- Centres a flat aluminium tool plate on a robot's steel tool flange.
- Both parts have a 31.5 H7 recess, 6 mm deep, and the recesses face each other. The two faces must close fully.
- Flange recess: a 27 mm hole continues from its floor. Tool plate recess: a 24 mm hole continues.
- A cable plug passes through the middle. The socket it joins has a 16 mm hexagon, 18.5 mm across its corners.
- Four M6 screws and a pin carry the tool's weight and torque. This part only places it.
- The tool is changed by hand, often, and sometimes roughly.
- Needed: 150 a year.

With a recess on both sides, a loose ring does the centring and the plate can stay flat. The ring is 31.48 mm outside, which slides into both seats by hand with a few hundredths of play.

The two recesses are 12 mm deep together. The ring is 11.5 mm long, so the faces always meet before it is pinched. It cannot fall through either, because it is wider than the 27 mm and 24 mm holes behind the recesses.

Its 24 mm bore passes the plug and leaves nearly 3 mm round the socket's corners. The wall is 3.7 mm, stout enough to survive being dropped. It is turned from C45 and blackened, with a small chamfer on every edge so that it starts easily.

The part in FreeCAD (millimetres):

```python
"""Centring ring."""

import FreeCAD as App
import Part
from FreeCAD import Vector

FLANGE_PILOT = 31.5

outside, inside = FLANGE_PILOT - 0.02, 24  # diameters
height = 11.5
edge = 0.5  # lead-in at each edge

ring = Part.makeCylinder(outside / 2, height).cut(Part.makeCylinder(inside / 2, height))
rims = [e for e in ring.Edges if isinstance(e.Curve, Part.Circle)]

result = ring.makeChamfer(edge, rims)
Part.show(result)
```
